Job: a horizontal arm along which a dispensing head is slid, tilted and clamped by hand. Measure from the end held in the carriage.

The carriage grips the first 49 mm in a 20 H7 bore, with two M6 set screws from the back at 12 and 34 mm. The head's clamp and a collar beside it also have 20 H7 bores; the clamp's far side comes out to 347 mm. From underneath, the collar's 4 mm dog screw reaches to 7.7 mm from the axis. It must travel from 62 to 302 mm, stop at both ends and keep the collar from turning.

The head hangs with 29 N. If its nozzle lands on the work, the arm sees about 42 N upwards, up to 278 mm from the carriage. Expect wiping and silicone. Annual quantity 200.

Because the head both slides and tilts, the arm is round. At 42 N on 278 mm, a 20 mm steel bar bends 42 x 278^3 / (3 x 210,000 x 7,760) = 0.2 mm, and stress stays under 20 MPa even with the keyway. Aluminium would bend three times as far.

I use C45, 350 mm long, so the clamp is still fully on the bar at its outermost setting. The bar is ground to 19.90 mm, then hard chromed 0.02 mm thick against scratches and wiping; that brings it to 19.94 mm, for an easy slide in the 20 mm bores. Its ends have 1 mm chamfers.

A flat 1 mm deep, from 6 to 40 mm, takes both set screws: it sets the arm's angle and keeps their marks below the surface, so the bar can be drawn out again. A quarter turn round, a keyway 4.1 mm wide guides the dog. It is closed at both ends, which makes the two stops, and its floor clears the dog's tip by 0.2 mm.

The model, in OpenSCAD:

```openscad
// Arm, stood upright: z = 0 is the end held in the carriage, +Y its back and +X its underside.

$fn = 96;

REACH = 187;
CARRIAGE_HALF = 19;
CARRIAGE_BLOCK = [[-20, 29], [-20, 45], [-CARRIAGE_HALF, CARRIAGE_HALF]];
ARM_D = 20;
ARM_L = 350;
ARM_PLAY = 0.06;
ARM_EDGE = 1;
ARM_FLAT = 9;
ARM_FLAT_Z = [6, 40];
REACH_RANGE = [-120, 120];
REACH_COLLAR_X = [-30, -20];
DOG_D = 4;
DOG_X = (REACH_COLLAR_X[0] + REACH_COLLAR_X[1]) / 2;
ARM_KEYWAY_W = DOG_D + 0.1;
ARM_KEYWAY_DEPTH = 2.5;
ARM_KEYWAY_Z = [for (end = REACH_RANGE) REACH + DOG_X + end - CARRIAGE_BLOCK[0][0]];
eps = 0.01;

module block(xs, ys, zs) {
    translate([xs[0], ys[0], zs[0]])
        cube([xs[1] - xs[0], ys[1] - ys[0], zs[1] - zs[0]]);
}

// A round bar along z with both ends chamfered.
module bar(d, l, edge) {
    r = d / 2;
    rotate_extrude()
        polygon([[0, 0], [r - edge, 0], [r, edge], [r, l - edge], [r - edge, l], [0, l]]);
}

module keyway() {
    hull()
        for (z = ARM_KEYWAY_Z)
            translate([ARM_D / 2 - ARM_KEYWAY_DEPTH, 0, z])
                rotate([0, 90, 0])
                    cylinder(d = ARM_KEYWAY_W, h = ARM_KEYWAY_DEPTH + eps);
}

difference() {
    bar(ARM_D - ARM_PLAY, ARM_L, ARM_EDGE);
    block([-ARM_D, ARM_D], [ARM_FLAT, ARM_D], ARM_FLAT_Z);
    keyway();
}
```
